Sixty of these a year form the sides of an underwater ROV, standing on their lower edge and carrying everything else. Measured aft from mid-length (y) and up from the ground (z), in mm: deck tabs 66 long, 15 to 15.5 thick and 13 deep arrive at y -55 and 165, z 34.5, and at y ±175, z 322.5; brackets take M5 screws at y -228, -116, 72 and 260, z 60 and 84, and at y ±92 and ±246, z 273 and 297; a lamp takes two more at y -268, z 104 and 168. An upright thruster's foot, 50 wide, sits at y 0 with M5 screws at z 210 and 226 and 4 mm pins at y ±19.5, z 218, and pushes 115 N down or 76 N up, 68 inboard. A cable clip takes an M4 screw at y 0, z 131. Level thrusters blow out at y ±100, z 247. Two people carry the 49 kg vehicle by its plates, in fresh and sea water.

A 15 mm HDPE sheet, routed and chamfered on both faces, is nearly weightless in water and kind to hands. Every cut goes straight through, so one part serves both sides.

Two windows leave a 64 mm post for the upright thruster. Its moment about the middle of the sheet, 115 x (68 + 7.5) = 8.7 N m, bends the post to at most 4.2 MPa at the screw holes. Those two holes are 8.2 mm wide, for steel sleeves that keep the screws tight when the plastic creeps. The windows end at z 252 to leave a band for the upper brackets, so they pass only the lower half of the level thrusters' wash.

Three hand slots, 115 x 32 mm, lie near the top. If one hand takes half the weight, 240 N, the bar above the slot, 15 mm high at its thinnest, sees about 240 x 115/8 / 560 = 6 MPa.

The tab slots are 15.6 mm high, because sheet may run 0.5 over its thickness. Spare 5.5 mm holes take extra equipment, but the one at y 0, z 115 lies behind the clip's cable, which crosses the post's inner face at z 119, and can't be used while the cable is there.

The model, in build123d:

```python
"""Side plate, lying flat: x is the brief's y (aft from mid-length), y is its z (up from the ground), and z runs through the sheet."""

from build123d import *

CLEAR = {2: 2.4, 3: 3.4, 4: 4.5, 5: 5.5, 6: 6.6, 8: 9, 20: 20.2}
SHEET = 15
PLATE_L = 610
HEIGHT = 400
LOWER_TOP = 42
UPPER_TOP = 330
UPPER_UNDER = UPPER_TOP - SHEET
ARCH_DROP, SHOULDER_R, FOOT_R, PLATE_CHAMFER = 14, 55, 4, 1
HAND_L, HAND_H, HAND_R, HAND_Z, HAND_PITCH = 115, 32, 12, 361, 184
WINDOW = [(32, 110), (195, 110), (260, 197), (260, 252), (32, 252)]
WINDOW_R = 22
TAB_L = 66
TAB_PLAY = 0.3
RELIEF_R = 3.5
LOWER_TABS, UPPER_TABS = (-55, 165), (-175, 175)
LOWER_BRACKETS, UPPER_BRACKETS = (-228, -116, 72, 260), (-246, -92, 92, 246)
SPARE_HOLES = [(y, z) for y in (-292, -172) for z in (64, 88)] + [(0, z) for z in (115, 149, 185)]
CLIP_Z = 131
BRACKET_HOLES = (18, 42)
NIP, SLEEVE_PLAY = 0.2, 0.2
POST_SLEEVE = (5.3, 8, SHEET - NIP)
CLAMP_Z = 112
SCREW_GAP = 16
FOOT_SCREW_Y = 19.5
FOOT_PIN_SLIP = 4.1
LAMP_Y = -306
LAMP_Z = 136
SADDLE_Z = 38
SADDLE_SCREW_Y = 32
DOWN = (Align.CENTER, Align.CENTER, Align.MAX)


def on_top(points, z):
    """Places on a face that looks up."""
    return [Pos(x, y, z) for x, y in points]


def bore(d, depth):
    Cylinder(d / 2, depth, align=DOWN, mode=Mode.SUBTRACT)


MOUNT_STATIONS = [CLAMP_Z + s * SCREW_GAP / 2 for s in (-1, 1)]
FOOT_PINS = [(s * FOOT_SCREW_Y, CLAMP_Z) for s in (-1, 1)]
PLATE_SCREWS = ([(y, LOWER_TOP + h) for y in LOWER_BRACKETS for h in BRACKET_HOLES]
                + [(y, UPPER_UNDER - h) for y in UPPER_BRACKETS for h in BRACKET_HOLES]
                + [(LAMP_Y + SADDLE_Z, LAMP_Z + s * SADDLE_SCREW_Y) for s in (-1, 1)]
                + SPARE_HOLES)
PLATE_SLEEVES = [(0, UPPER_TOP - z) for z in MOUNT_STATIONS]
PLATE_PINS = [(y, UPPER_TOP - z) for y, z in FOOT_PINS]
TAB_SLOTS = [(y, LOWER_TOP - SHEET / 2) for y in LOWER_TABS] + [(y, UPPER_TOP - SHEET / 2) for y in UPPER_TABS]


def plate_outline():
    half, shoulder = PLATE_L / 2, HEIGHT - ARCH_DROP
    with BuildSketch() as outline:
        with BuildLine():
            Polyline((-half, shoulder), (-half, 0), (half, 0), (half, shoulder))
            ThreePointArc((half, shoulder), (0, HEIGHT), (-half, shoulder))
        make_face()
        fillet(outline.vertices().group_by(Axis.Y)[-1], SHOULDER_R)
        fillet(outline.vertices().group_by(Axis.Y)[0], FOOT_R)
    return outline.sketch


def plate_windows():
    with BuildSketch() as windows:
        Polygon(*WINDOW, align=None)
        fillet(windows.vertices(), WINDOW_R)
        mirror(about=Plane.YZ)
        with Locations(*[(i * HAND_PITCH, HAND_Z) for i in (-1, 0, 1)]):
            RectangleRounded(HAND_L, HAND_H, HAND_R)
    return windows.sketch


def plate_slots():
    with BuildSketch() as slots:
        with Locations(*TAB_SLOTS):
            RectangleRounded(TAB_L + 2 * RELIEF_R, SHEET + 2 * TAB_PLAY, RELIEF_R)
    return slots.sketch


with BuildPart() as plate:
    extrude(plate_outline(), SHEET, dir=(0, 0, 1))
    extrude(plate_windows(), SHEET, dir=(0, 0, 1), mode=Mode.SUBTRACT)
    chamfer(plate.edges().group_by(Axis.Z)[0] + plate.edges().group_by(Axis.Z)[-1], PLATE_CHAMFER)
    extrude(plate_slots(), SHEET, mode=Mode.SUBTRACT)
    for points, d in ((PLATE_SCREWS, CLEAR[5]), (PLATE_SLEEVES, POST_SLEEVE[1] + SLEEVE_PLAY), (PLATE_PINS, FOOT_PIN_SLIP), ([(0, CLIP_Z)], CLEAR[4])):
        with Locations(*on_top(points, SHEET)):
            bore(d, SHEET)

result = plate.part
```
